Service staff open an electrical box on a robot's carriage from above, and this is its lid. The box is 2 mm sheet, 166 mm wide and 335 long outside. Its two short walls hold M4 nuts, 35 mm either side of the middle and 11 mm below the rim. A foam strip, 8 mm wide and 3 thick, goes round the rim and should be squeezed by a third. The long sides must stay free, since a cover and cables lie close against them. One short wall stands against a 10 mm plate, whose top is 25 mm below the rim. Oil mist and dust are usual. Quantity: 300 a year.

The lid is a plain U of 2 mm steel sheet: a flat top and two lips over the short walls. With no lips on the long sides it keeps clear of cover and cables, needs only two bends and has no corners to weld.

Its underside stands 2 mm above the box's rim, which squeezes the 3 mm foam by the third it needs. The lips have 0.1 mm of play at each end, so they guide the lid into place, and they hang 22 mm below the rim, which leaves 3 mm over the plate at the one end.

The screws go in from the ends, through 4.5 mm holes 11 mm above the lips' lower edges. Nothing pierces the top, where oil would settle and find its way in. The foam holds the lid 1 mm too high at first, and the holes' play is only 0.25 mm each way, so the lid is pressed down until the holes meet the nuts, and held there while the screws are tightened. Let go too early, it can rise by the play, and the foam is then squeezed by a quarter only.

The part in CadQuery (millimetres):

```python
"""Junction lid."""

import cadquery as cq

CLEAR = {3: 3.4, 4: 4.5, 5: 5.5, 6: 6.6, 8: 9, 10: 11, 12: 13.5}
KICK_X, KICK_Y = (-80, 61), (-858, 95)
KICK_W = 40
TIE_T = 10
COVER_X = KICK_X[1] + KICK_W / 2
BOX_T, BEND_R = 2, 2
JUNCTION_BOX = dict(x=(-85, COVER_X), y=(KICK_Y[1] + TIE_T, 440), z=(17, 130))
LID_LIP, LID_SCREWS = 22, 35


def bent_block(width, length, top, radius):
    """A block from the lips' ends up to top, its upper edges rounded along the width."""
    return (
        cq.Workplane("XY", origin=(0, 0, -LID_LIP))
        .box(width, length, LID_LIP + top, centered=(True, True, False))
        .edges(">Z and |X")
        .fillet(radius)
    )


def lid(width, length):
    """Stands its gasket's squeezed height over z = 0; its lips hang over the ends of the length."""
    inside = length + 2 * 0.1
    return (
        bent_block(width, inside + 2 * BOX_T, BEND_R + BOX_T, BEND_R + BOX_T)
        .cut(bent_block(width, inside, BEND_R, BEND_R))
        .copyWorkplane(cq.Workplane("XZ", origin=(0, 0, -LID_LIP / 2)))
        .pushPoints([(-LID_SCREWS, 0), (LID_SCREWS, 0)])
        .circle(CLEAR[4] / 2)
        .cutThruAll()
    )


def box_size(box):
    return [box[k][1] - box[k][0] for k in "xyz"]


result = lid(*box_size(JUNCTION_BOX)[:2])
```
